A folded trough leads slurry from a dredging head to its pump, and its rear end has to be closed. The trough is 4 mm stainless sheet, 152 mm wide inside, with 5 mm inner bends along the floor; at the top its sides bend outward into flanges, over a 9 mm outer radius, and a flat pump base bolts down on these, 102 mm above the inside floor. If the screen upstream blocks under 15 m of water, the pump can pull its whole shut-off head of 22 m, or 2.2 bar, on the closure. It lies in gritty water, and 40 are needed a year.

The end could be capped from outside or filled from inside. A plate set inside the trough keeps the rear flush, and the trough's own edges locate it for welding.

The plate is 152 × 102 mm, so its top edge is level with the trough's and the pump base closes down on both. The two lower corners are rounded at 5.5 mm, half a millimetre more than the trough's bends, so the plate sits down on the floor and doesn't ride up on the radii.

Each top corner has an ear, because the trough's sides curve away there into the flanges. A square corner would leave a hole 9 mm wide and 9 mm high, about 17 mm², where water and grit get in past the screen. The ear runs out 5 mm, which makes the top edge 162 mm long, and its underside slopes at 45 degrees. Where it leaves the plate's side it is hollowed to a radius of 8.5 mm, half a millimetre less than the bend's, so that it clears the bend. An ear that followed the bend to its end would run out 9 mm to a feather edge, which the laser would burn away. The gap left under the ear and beyond its tip is less than 1 mm high; the weld closes it, runs on over the last 4 mm of the bend, and is ground level for the pump base.

It is laser-cut from the same 4 mm 304 as the trough, which makes an even TIG weld. The pump base only lies on the top edge, so that edge counts as free and the other three as hinged: 2.2 bar then bends the sheet to 6 × 0.083 × 0.22 × 152² / 4² = 158 MPa. 304 yields at about 210 MPa, so it needs no rib. A flat blank is all the process has to give.

The model, in build123d:

```python
"""Duct back. x runs forward from the trough's rear end, y across from its middle, and z up from the ground: the trough's inside floor is at z = 54."""

from build123d import *

THIN = 3
SHEET = 4
STOUT = 5
PLATE = 6
BEND_R = {THIN: 4, SHEET: 5, STOUT: 6.5, PLATE: 9}  # inside radius for each thickness
MOUTH_Y = 76
DUCT_Z = (50, 156)
EAR = 5  # at each top corner, into the bend between the trough's side and its flange


def outline(plane, points, rounds=()):
    """A polygon; a point with a third number is rounded to that radius. rounds: circles (x, y, radius) that join it."""
    with BuildSketch(plane) as shape:
        Polygon(*[p[:2] for p in points], align=None)
        for x, y, radius in (p for p in points if len(p) == 3):
            fillet(shape.vertices().sort_by_distance((x, y, 0))[0], radius)
        for x, y, radius in rounds:
            with Locations((x, y)):
                Circle(radius)
    return shape.sketch


with BuildPart() as back:
    extrude(outline(Plane.YZ, [(-MOUTH_Y, DUCT_Z[0] + SHEET, BEND_R[SHEET] + 0.5), (MOUTH_Y, DUCT_Z[0] + SHEET, BEND_R[SHEET] + 0.5), (MOUTH_Y, DUCT_Z[1] - EAR, BEND_R[SHEET] + SHEET - 0.5), (MOUTH_Y + EAR, DUCT_Z[1]), (-MOUTH_Y - EAR, DUCT_Z[1]), (-MOUTH_Y, DUCT_Z[1] - EAR, BEND_R[SHEET] + SHEET - 0.5)]), SHEET, dir=(1, 0, 0))

result = back.part
```
